- Carries a robot's tilting head at the end of the forearm; two concentric drive shafts run through it.
- Datum: where forearm axis x and tilt axis y cross; x points to the tool.
- Rear, at x = -213: a collar Ø225 with a 176 mm bore, twelve M10 threads on Ø200 in four groups of three, 15° apart, and an 8 mm dowel at 45°.
- Shaft bearings: Ø85 × 19 at x = -208 to -189, located both ways; Ø80 × 18 at x = -70 to -52, floating. The shafts enter from the rear with a Ø78.5 gear on them.
- At y = -62: reducer, pilot Ø156 × 8, twelve M8 on Ø174.
- At y = +60: bearing cartridge, spigot Ø60, flange Ø112, six M6 on Ø94.
- The head has a Ø84 boss, 120 from the tilt axis, and a round nose that widens from Ø76 at 118 to Ø165 at 152 from that axis. Both swing 125° each way.
- Peaks: 2,450 Nm about x, 2,250 Nm about y.
- Grease inside, coolant outside; 300 a year.

Two bored axes must meet in one stiff piece, so it is a steel casting on one core, with only the seats machined.

The swinging boss sets the shape. At 125° it comes within 56 mm of the forearm axis, so the neck drops from Ø145 to Ø100 before the head and leaves that boss about 5 mm at the nearest point. That is also the weakest section, Ø100 outside and 80 inside: 2,250 Nm over 58,000 mm³ is 39 MPa in bending, and 2,450 Nm over twice that is 21 MPa in shear. Both peaks at once make 53 MPa, which is low for cast steel.

The bore is 80 mm, so the Ø78.5 gear passes through it. The rear bearing sits in an 85 mm step, between a shoulder and a circlip with a shim. Between the seats the core widens to Ø106, which saves weight and boring.

The rear flange is 15 mm thick, with a spigot that centres it. The dowel only clocks it, so it gets a slot pointing at the axis.

The head's walls are 16 mm thick round a Ø112 gear room, with a grease plug above and below. The far face has an O-ring groove, and the neck a boss with an M8 thread for lifting. At 125° the head's nose lies along the neck, 3 mm off the bare Ø145. A lifting boss on top would leave it only 1.3 mm, and two rough castings can vary by more. So the lifting boss sits 45° round the neck from the top, toward +y, where the nose stays over 10 mm away. There its lower side undercuts a mould parted through both axes by 2.6 mm, so the boss is a loose piece on the pattern. The housing hangs from it rolled by 45°, and the forearm's collar is turned as far before the two meet.

CAD program (build123d, mm):

```python
"""Wrist housing."""

import math
from functools import cache
from typing import NamedTuple
from build123d import *

FOREARM_LENGTH = 1110
PITCH = {3: 0.5, 4: 0.7, 5: 0.8, 6: 1, 8: 1.25, 10: 1.5, 12: 1.75, 16: 2, 20: 2.5, 24: 3}
CLEARANCE = {3: 3.4, 4: 4.5, 5: 5.5, 6: 6.6, 8: 9, 10: 11, 12: 13.5, 16: 17.5, 20: 22, 24: 25}
COUNTERBORE = {5: 10, 6: 11, 8: 15, 10: 18, 12: 20, 16: 26}
SLIP = 0.03
SPIGOT_PLAY = 0.14
FLOAT = 0.01  # on a bearing's bore in its housing, H6: the outer ring slides in
SLOT_RUN = 2  # a dowel's slot is so much longer than wide
BREAK, RIM = 0.5, 2  # the chamfer on cut edges that a hand meets, and the radius cast on the rim of a faced seat
PLUG = (10, 1, 8)  # DIN 906 taper plug, which seals in its thread: size, pitch, length
LEAD_IN = 0.8
MASTER_GAUGE = (6, 6)
EYE_BOLT = {8: 14, 12: 21, 16: 28, 24: 37}  # DIN 580: thread and its depth; the eye bolts come off once the robot is set down
WAYS = {"+Z": ((0, 0, 1), (1, 0, 0)), "-Z": ((0, 0, -1), (1, 0, 0)), "+Y": ((0, 1, 0), (1, 0, 0)),
        "-Y": ((0, -1, 0), (1, 0, 0)), "+X": ((1, 0, 0), (0, 1, 0)), "-X": ((-1, 0, 0), (0, 1, 0))}
CUT = Mode.SUBTRACT


def toward(way, x=0, y=0, z=0):
    """A plane at that place whose normal points that way."""
    return Plane((x, y, z), x_dir=WAYS[way][1], z_dir=WAYS[way][0])


def radial(plane, radius, angle, z):
    """A face on a cylinder about the plane's normal."""
    return Plane(plane.location * Rot(0, 0, angle) * toward("+X", radius, 0, z).location)


def polar(radius, angle):
    return radius * math.cos(math.radians(angle)), radius * math.sin(math.radians(angle))


def bolt_circle(count, diameter, first=0):
    return [polar(diameter / 2, first + 360 * k / count) for k in range(count)]


def bolt_groups(groups, count, radius, step, first):
    return [polar(radius, first + 360 * g / groups + step * (k - (count - 1) / 2)) for g in range(groups) for k in range(count)]


class Holes(NamedTuple):
    """Holes that go into a face. kind: plain (for a screw to pass), drilled, tapped or reamed; sink: the counterbore's depth."""
    face: Plane
    points: list
    size: float
    depth: float
    kind: str = "plain"
    through: bool = True
    sink: float = 0
    fine: float = 0  # the pitch, if it isn't coarse
    chamfer: float = 0  # on the mouth

    @property
    def pitch(self):
        return self.fine or PITCH[self.size]

    @property
    def drill(self):
        if self.kind == "tapped":
            return round(self.size - self.pitch + 0.001, 1)
        return CLEARANCE[self.size] if self.kind == "plain" else self.size

    @property
    def mouth(self):
        return COUNTERBORE[self.size] if self.sink else self.size if self.kind == "tapped" else self.drill

    @property
    def drill_depth(self):
        return self.depth + (0 if self.through else 2 * self.pitch if self.kind == "tapped" else 2)

    @property
    def places(self):
        return [self.face.location * Pos(x, y) for x, y in self.points]

    @property
    def heads(self):
        return [place * Pos(0, 0, -self.sink) for place in self.places]


def clear(face, points, size, depth, sink=0):
    return Holes(face, points, size, depth, sink=sink)


def tapped(face, points, size, depth, through=False, fine=0):
    return Holes(face, points, size, depth, "tapped", through, fine=fine)


def grease_port(face, points, wall):
    """A plug's thread; a thick wall is first drilled through."""
    if wall <= 20:
        return [tapped(face, points, PLUG[0], wall, True, PLUG[1])]
    return [Holes(face, points, 8, wall, "drilled"), tapped(face, points, PLUG[0], 12, False, PLUG[1])]


def reamed(face, points, size, depth):
    return Holes(face, points, size, depth, "reamed", False)


def broken(holes):
    return holes._replace(chamfer=BREAK)


def gauge_hole(face):
    return reamed(face, [(0, 0)], *MASTER_GAUGE)


def lifting(face, size, points=((0, 0),)):
    return broken(tapped(face, points, size, EYE_BOLT[size]))


class DowelSlot(NamedTuple):
    """A spigot or a first dowel places the piece, and this dowel only clocks it: its free end sits in a slot, F8 across, that points at the face's origin."""
    face: Plane
    point: tuple
    dowel: float
    depth: float

    @property
    def width(self):
        return self.dowel + SLIP

    @property
    def plane(self):
        x, y = self.point
        return Plane(self.face.location * Pos(x, y) * Rot(0, 0, math.degrees(math.atan2(y, x))))


def mirrored(point):
    """The same point on the mating face."""
    return point[0], -point[1]


class Seat(NamedTuple):
    """A faced circle on a casting, with bores (diameter, depth) in it. opening: the cast hole under the last bore, None if that runs through."""
    face: Plane
    faced: float
    bores: tuple = ()
    opening: float | None = 0
    spigot: tuple = ()  # diameter, height
    groove: tuple = ()  # diameter, depth of its near side, width
    seal: tuple = ()  # bore and cord of an O-ring in the face
    rims: tuple = ()  # diameter and height of the turned edges that are broken


class Round(NamedTuple):
    """A turned shape along z from start: steps (diameter, up to z) outside and inside, and grooves (diameter, from z, width)."""
    start: float
    outside: list
    inside: list = ()
    grooves: list = ()
    edge: float = 0.5
    bore_grooves: list = ()
    nose: float = 0  # a longer chamfer outside, at the start
    mouth: float = 0  # and in the bore, at the end

    @property
    def end(self):
        return self.outside[-1][1]

    def line(self, outer):
        """(radius, z) along the outside or the bore, with every outer corner chamfered."""
        steps = list(self.outside if outer else self.inside or [(0, self.end)])
        way, points, z = (1 if outer else -1), [], self.start
        for k, (d, to) in enumerate(steps):
            before, after = (steps[j][0] if 0 <= j < len(steps) else d - 99 * way for j in (k - 1, k + 1))
            c = self.edge * (d > 0)
            a, b = self.nose * (outer and k == 0) or c, self.mouth * (not outer and to == self.end) or c
            points += [(d / 2 - way * a, z), (d / 2, z + a)] if way * (d - before) > 2 * a > 0 else [(d / 2, z)]
            points += [(d / 2, to - b), (d / 2 - way * b, to)] if way * (d - after) > 2 * b > 0 else [(d / 2, to)]
            z = to
        return points

    def diameter(self, z, outer=True):
        return next(d for d, to in (self.outside if outer else self.inside or [(0, self.end)]) if z <= to)


class Reducer(NamedTuple):
    """A two-stage cycloidal unit. z = 0 is the case's mounting face; the pilot lies under it, the carrier's face at z = out."""
    flange: tuple  # diameter, thickness
    pilot: tuple  # diameter, length
    carrier: float
    out: float
    spigot: float
    bore: float
    bolts: Holes
    taps: list
    ratio: float
    seal: tuple  # bore and cord of the O-ring in the carrier's face
    bearing: str = ""  # between carrier and input, unless the input sits on its motor's shaft
    seats: tuple = ()  # z of each of these bearings, and how far its outer ring floats each way


def top(z):
    return toward("+Z", z=z)


J4_FACE = 750
J5_FACE = -62
J4_DOWEL = [(74, 0)]
J5_DOWEL = [(52, 0)]
J4_BOLTS = bolt_groups(2, 6, 74, 25, 90)
J5_BOLTS = bolt_groups(2, 6, 52, 24, 90)
UNIT_GAP = 0.5
J4_REDUCER = Reducer((245, 45), (205, 25), 192, 62, 120, 88, clear(top(45), bolt_circle(14, 226), 10, 45),
                     [tapped(top(62), J4_BOLTS, 10, 24), reamed(top(62), J4_DOWEL, 8, 12)], 36.75, (170, 3), "6816", ((0, UNIT_GAP),))
J5_REDUCER = Reducer((189, 22), (156, 8), 140, 62, 70, 48, clear(top(22), bolt_circle(12, 174, 15), 8, 22),
                     [tapped(top(62), J5_BOLTS, 8, 18), reamed(top(62), J5_DOWEL, 8, 12)], 81, (76, 2), "6908", ((-5, 0), (31, UNIT_GAP)))
BEARING_SHIM = (65, 85, 1)  # DIN 988, chosen at assembly to take up the 6209's end play, which would move both pinions
HEAD_CARTRIDGE_BOLTS = clear(toward("-Z", z=-68), bolt_circle(6, 94, 30), 6, 8)
COLLAR_Z = J4_FACE + J4_REDUCER.out
COLLAR = Round(COLLAR_Z, [(225, 897)], [(J4_REDUCER.spigot, COLLAR_Z + 20), (176, 897)], edge=1)
WRIST_BOLTS, WRIST_DOWEL = bolt_groups(4, 3, 100, 15, 0), [polar(100, 45)]
NECK_X = COLLAR.end - FOREARM_LENGTH
NECK_RIM = COLLAR.outside[0][0]
NECK = [(88 - SPIGOT_PLAY / 2, NECK_X - 5), (88 - SPIGOT_PLAY / 2, NECK_X), (NECK_RIM / 2, NECK_X), (NECK_RIM / 2, NECK_X + 17.5), (72.5, NECK_X + 20.5, 6), (72.5, -112, 14), (50, -84, 10), (50, -40)]
NECK_ROOM = [(30, -180), (53, -170), (53, -120), (30, -100)]
WRIST_HEAD = [(96, 0, RIM), (96, -23, 4), (72, -25, 3), (72, -122, RIM)]  # radius, depth behind the J5 reducer's face
NECK_BOSS, NECK_BOSS_SIZE = radial(toward("+X"), 75, 45, -150), 36  # for lifting; 45 degrees from the top, out of the way of the tilted head's nose
J5_MASTER = 120
HEAD_ROOM = (112, -50, 42)  # diameter, a value that is not used, to y; the room is open at the reducer's face
J5_AT = toward("-Y", y=J5_FACE)
HEAD_FAR_FACE = toward("+Y", y=60)
WRIST_SEATS = [Seat(toward("-X", NECK_X), 230, [(85 + FLOAT, 29), (80 + FLOAT, 181)], None, (176 - SPIGOT_PLAY, 5), (88.5, 6.95 - BEARING_SHIM[2], 3.15), (180, 2), [(176 - SPIGOT_PLAY, 5), (NECK_RIM, 0)]),
               Seat(J5_AT, 196, [(J5_REDUCER.pilot[0], J5_REDUCER.pilot[1] + 1)], HEAD_ROOM[0]), Seat(HEAD_FAR_FACE, 148, [(60, 22)], None, seal=(70, 2)),
               Seat(toward("+X", NECK_X + 15), 232, spigot=(178, 4), rims=[(178, 4.2), (NECK_RIM, 0)])]
WRIST_FLANGE = clear(WRIST_SEATS[3].face, WRIST_BOLTS, 10, 15)
HEAD_PORTS = [grease_port(toward(way, 0, 10, side * WRIST_HEAD[-1][0]), [(0, 0)], 17) for way, side in (("+Z", 1), ("-Z", -1))]  # filler and drain of the mitre gears and the J5 reducer
J5_TAPS = [tapped(J5_AT, [p for p in J5_REDUCER.bolts.points if p[0] > 0], 8, 24, True), tapped(J5_AT, [p for p in J5_REDUCER.bolts.points if p[0] < 0], 8, 15.5)]
WRIST_SLOT = DowelSlot(WRIST_SEATS[0].face, mirrored(*WRIST_DOWEL), 8, 9)
WRIST_HOLES = [WRIST_FLANGE, *HEAD_PORTS[0], *HEAD_PORTS[1],
               *J5_TAPS, tapped(HEAD_FAR_FACE, HEAD_CARTRIDGE_BOLTS.points, 6, 11), lifting(NECK_BOSS, 8),
               gauge_hole(radial(J5_AT, WRIST_HEAD[0][0], J5_MASTER, -10))]


def outline(points, plane=Plane.XY):
    """A face through corners (u, v) or (u, v, radius)."""
    if sum(p[0] * q[1] - q[0] * p[1] for p, q in zip(points, [*points[1:], points[0]])) < 0:
        points = points[::-1]
    face = Face(Wire.make_polygon([(p[0], p[1]) for p in points]))
    for u, v, radius in (p for p in points if len(p) > 2):
        face = face.fillet_2d(radius, [face.vertices().sort_by_distance((u, v, 0))[0]])
    return face.moved(plane.location)


def oblong(length, width, plane=Plane.XY):
    a, r = (length - width) / 2, width / 2
    edges = [Edge.make_line((-a, -r), (a, -r)), Edge.make_three_point_arc((a, -r), (a + r, 0), (a, r)),
             Edge.make_line((a, r), (-a, r)), Edge.make_three_point_arc((-a, r), (-a - r, 0), (-a, -r))]
    return Face(Wire(edges)).moved(plane.location)


def turn(points, plane=Plane.XY, mode=Mode.ADD):
    """Revolves (radius, z) corners about the plane's normal; an open line is closed along the axis."""
    if len({p[1] for p in points}) > 1 and all(p[0] > 0 for p in points):
        points = [(0, points[0][1]), *points, (0, points[-1][1])]
    revolve(outline(points, Plane(plane.origin, x_dir=plane.x_dir, z_dir=-plane.y_dir)), Axis(plane.origin, plane.z_dir), mode=mode)


def ring(bore, diameter, z0, z1, plane=Plane.XY, mode=Mode.ADD, edge=0):
    revolve_round(Round(z0, [(diameter, z1)], [(bore, z1)], edge=edge), plane, mode)


def revolve_round(shape, plane=Plane.XY, mode=Mode.ADD):
    points = list(dict.fromkeys(shape.line(True) + shape.line(False)[::-1]))
    revolve(outline(points, Plane(plane.origin, x_dir=plane.x_dir, z_dir=-plane.y_dir)), Axis(plane.origin, plane.z_dir), mode=mode)
    for diameter, z, width in shape.grooves:
        ring(diameter, shape.diameter(z) + 2, z, z + width, plane, CUT)
    for diameter, z, width in shape.bore_grooves:
        ring(shape.diameter(z, False) - 2, diameter, z, z + width, plane, CUT)


def seal_groove(bore, cord, face):
    """For an O-ring in a face, which it squeezes by a fifth."""
    ring(bore - 1, bore + 2 * cord + 1, -0.8 * cord, 1, face, CUT)


def drill(*patterns):
    cutters = []
    for holes in patterns:
        r, core, deep = (holes.size if holes.kind == "tapped" else holes.drill) / 2, holes.drill / 2, holes.drill_depth
        wide, c = holes.mouth / 2, holes.chamfer
        mouth = [(wide + c, 1), (wide + c, 0), (wide, -c)] if c else [(wide, 1)]
        mouth += [(wide, -holes.sink), (r, -holes.sink)] if holes.sink else []
        end = [(r, -deep - 2), (0, -deep - 2)] if holes.through else [(r, -holes.depth), (core, -holes.depth), (core, -deep), (0, -deep - 0.6 * core)]
        cutter = Solid.revolve(outline(list(dict.fromkeys([(0, 1), *mouth, *end])), Plane.XZ), 360, Axis.Z)
        cutters += [cutter.moved(place) for place in holes.places]
    if cutters:
        add(cutters, mode=CUT, clean=False)


def mill_slots(*slots):
    for slot in slots:
        extrude(oblong(slot.width + SLOT_RUN, slot.width, slot.plane.offset(-slot.depth)), slot.depth + 1, dir=slot.face.z_dir, mode=CUT)


def machine(*seats):
    for seat in seats:
        high = seat.spigot[1] if seat.spigot else 0
        if seat.faced:
            ring(seat.spigot[0] if seat.spigot else 0, seat.faced, 0, high + 4, seat.face, CUT)
        if seat.bores:
            first = seat.bores[0][0] / 2
            points, z = [(first + LEAD_IN, high + 1), (first + LEAD_IN, high)], high - LEAD_IN
            for diameter, depth in seat.bores:
                points, z = points + [(diameter / 2, z), (diameter / 2, high - depth)], high - depth
            turn(points, seat.face, CUT)
        if seat.groove:
            diameter, depth, width = seat.groove
            ring(0, diameter, high - depth - width, high - depth, seat.face, CUT)
        if seat.seal:
            seal_groove(*seat.seal, seat.face)
        for diameter, z in seat.rims:
            r, past = diameter / 2, 2 * BREAK
            corner = [(r - BREAK - past, z + past), (r + BREAK, z + past), (r + BREAK, z - 2 * BREAK)]
            revolve(outline(corner, Plane(seat.face.origin, x_dir=seat.face.x_dir, z_dir=-seat.face.y_dir)), Axis(seat.face.origin, seat.face.z_dir), mode=CUT)


def cast_and_machined(skin, room, seats, holes, *slots):
    with BuildPart() as piece:
        add(skin)
        if room:
            add(room, mode=CUT)
        machine(*seats)
        mill_slots(*slots)
        drill(*holes)
    return piece.part


@cache
def wrist_skin():
    with BuildPart() as skin:
        turn(NECK, toward("+X"))
        turn(WRIST_HEAD, J5_AT)
        turn([(NECK_BOSS_SIZE / 2 + 1, -12), (NECK_BOSS_SIZE / 2, 0, 1.5)], NECK_BOSS)
    return skin.part


@cache
def wrist_room():
    with BuildPart() as room:
        turn(NECK_ROOM, toward("+X"))
        ring(0, HEAD_ROOM[0], J5_FACE - 4, HEAD_ROOM[2], toward("+Y"), edge=2)
    return room.part


result = cast_and_machined(wrist_skin(), wrist_room(), WRIST_SEATS, WRIST_HOLES, WRIST_SLOT)
```
